- Pulley wheel of a 2-tonne cable puller: the cable rounds it and returns, so both lines share the load.
- Cable: 4.8 mm galvanised steel, 9.8 kN a line, 19.6 kN on the wheel's pin.
- Turns on a fixed 10 mm hardened pin, slowly, a few turns in each job; greased at assembly.
- Datum: the pin's centre. Two cheek plates stand 11 mm apart, rounded at a radius of 24 mm about the pin; the cable must run inside that edge.
- Two 7 mm spacers between the cheeks at (26, ±14.2).
- The cable must not climb out or wedge beside the wheel when slack.
- Mud and rain. Needed: 100,000 a year.

The cable wants the largest wheel it can get, and the cheeks set the limit: 24 mm less 4.8 mm of cable leaves a groove bottom of at most 19.2 mm radius. I take 18 mm, so the cable's outside runs at 22.8 mm, inside the cheeks' edge. The cable then bends at 8.5 times its own diameter, which is tight and will wear it.

The rim is 45 mm across, so the groove takes in nearly the whole cable. The groove's radius is 2.6 mm, just over the cable's 2.4, with flanks that open at 15 degrees. At 10.4 mm wide, the wheel leaves 0.3 mm beside each cheek, too little for the cable to wedge in.

Pressure on the pin is 19,600 / (10 × 10.4) = 188 MPa. For a few slow, greased turns I run the 10.2 mm bore straight on the pin without a bush. The wheel is turned from C45 bar, hardened and zinc plated.

The model, in FreeCAD:

```python
"""Sheave."""

import FreeCAD as App
import Part
from FreeCAD import Vector
from math import cos, radians, sin


def polar(r, angle, x=0, y=0):
    return x + r * cos(radians(angle)), y + r * sin(radians(angle))


SHEAVE_D, SHEAVE_W, SHEAVE_ROOT, SHEAVE_GROOVE_R, SHEAVE_FLANK, SHEAVE_BORE, SHEAVE_EDGE = 45, 10.4, 36, 2.6, 15, 10.2, 0.5  # its bore is greased at assembly

apex = SHEAVE_ROOT / 2 + SHEAVE_GROOVE_R * (1 - 1 / sin(radians(SHEAVE_FLANK)))

# The round root of the groove runs tangent into its flanks
root_x, root_z = polar(SHEAVE_GROOVE_R, 90 + SHEAVE_FLANK, SHEAVE_ROOT / 2 + SHEAVE_GROOVE_R)
rim_x, rim_z = polar(SHEAVE_D, SHEAVE_FLANK, apex)
root = Part.Arc(
    Vector(root_x, 0, -root_z), Vector(SHEAVE_ROOT / 2, 0, 0), Vector(root_x, 0, root_z)
).toShape()
flanks = Part.makePolygon([
    Vector(root_x, 0, root_z),
    Vector(rim_x, 0, rim_z),
    Vector(rim_x, 0, -rim_z),
    Vector(root_x, 0, -root_z),
])
groove = Part.Face(Part.Wire([root] + flanks.Edges)).revolve(Vector(0, 0, 0), Vector(0, 0, 1), 360)

base = Vector(0, 0, -SHEAVE_W / 2)
disc = Part.makeCylinder(SHEAVE_D / 2, SHEAVE_W, base)
disc = disc.makeChamfer(SHEAVE_EDGE, [e for e in disc.Edges if isinstance(e.Curve, Part.Circle)])
bore = Part.makeCylinder(SHEAVE_BORE / 2, SHEAVE_W, base)

result = disc.cut(groove).cut(bore)
Part.show(result)
```
